Between the top cover and each side panel of a benchtop instrument, both of 1.2 mm sheet, an 80 mm high gap runs the full 360 mm depth, and a ventilated band must fill it on the left and on the right, 2,400 pieces a year. M3 studs, 8 mm long on a foot 4.5 mm across and 1 mm high, stand on the inside of both sheets 6.5 mm beyond the gap's edges, at 25, 125, 245 and 325 mm behind the front seam; the chassis wall passes 10.5 mm inside the covers' outer face. On the right two 50 mm fans of up to 18 m³/h each sit 116 and 196 mm behind the seam, 8 mm below the gap's middle, and on the left a chassis window of 148 × 58 mm is centred at 156 mm, 4 mm below it; fingers must be kept out.

I make the section symmetrical about its long centreline, so one moulding, turned over, fits both sides and needs only one mould. PC-ABS in a flame-retardant grade suits a housing with fans and supplies inside.

Thirteen ribs at 6 mm pitch end level with the covers' outer face, with their tips rounded by 1.5 mm. Air slots lie between them only where the fans and the window are, from 81 to 231 mm behind the seam. There are 24, each 2.2 × 74 mm, too narrow for a finger. Together they open 24 × 2.2 × 74 = 3,900 mm², so two fans at 36 m³/h would draw or blow at 0.01 / 0.0039 = 2.6 m/s at most.

Flanges reach 11 mm behind each cover and take the studs through 3.4 mm holes. A recess of 5 × 1.2 mm round each hole clears the stud's foot, so the sheet lies flat. The whole back is one plane, 5.2 mm behind the outer face, which gives the mould a flat parting and leaves room for nuts before the chassis.

The model, in CadQuery:

```python
"""Louvre. One moulding serves both sides, turned over; z = 0 is the outside."""

import cadquery as cq

SIDES = (-1, 1)
REAR = 360
SKIN = 1.2
SEAM = 0.3
LOUVRE_H = 80
LOUVRE_T = 5.2
RIBS = 13
RIB_PITCH = 6
RIB_H = 3.5
SIDE_FAN_Y = (116, 196)
SLOT_L = 74
STUD_Y, STUD_Z = (25, 125, 245, 325), LOUVRE_H / 2 + 6.5

floor = -RIB_H

# flanges behind the covers
flange = [
    (STUD_Z + 4.5, -LOUVRE_T),
    (STUD_Z + 4.45, -SKIN),
    (LOUVRE_H / 2 + 0.2, -SKIN),
    (LOUVRE_H / 2, floor),
]
section = flange + [(-x, z) for x, z in reversed(flange)]

ribs = (
    cq.Workplane("XZ", origin=(0, 0, floor / 2))
    .placeSketch(cq.Sketch().rarray(RIB_PITCH, 1, RIBS, 1).trapezoid(3.8, RIB_H, 86))
    .extrude(-REAR - 1)
)

# a block that narrows upward
drafted = (
    cq.Workplane("XY", origin=(0, (REAR + SEAM) / 2, -LOUVRE_T))
    .rect(2 * LOUVRE_H, REAR - SEAM)
    .extrude(6, taper=1)
)

slots = (
    cq.Workplane("XY", origin=(0, sum(SIDE_FAN_Y) / 2, -LOUVRE_T))
    .rarray(RIB_PITCH, SLOT_L + 2, RIBS - 1, 2)
    .rect(RIB_PITCH - 3.8, SLOT_L)
    .extrude(LOUVRE_T)
)

studs = [(s * STUD_Z, y) for s in SIDES for y in STUD_Y]

louvre = (
    cq.Workplane("XZ")
    .polyline(section)
    .close()
    .extrude(-REAR - 1)
    .union(ribs)
    .edges("|Y and >Z")
    .fillet(1.5)
    .intersect(drafted)
    .cut(slots)
    .copyWorkplane(cq.Workplane("XY", origin=(0, 0, -SKIN)))
    .pushPoints(studs)
    .cboreHole(3.4, 5, 1.2)
)

result = louvre
```
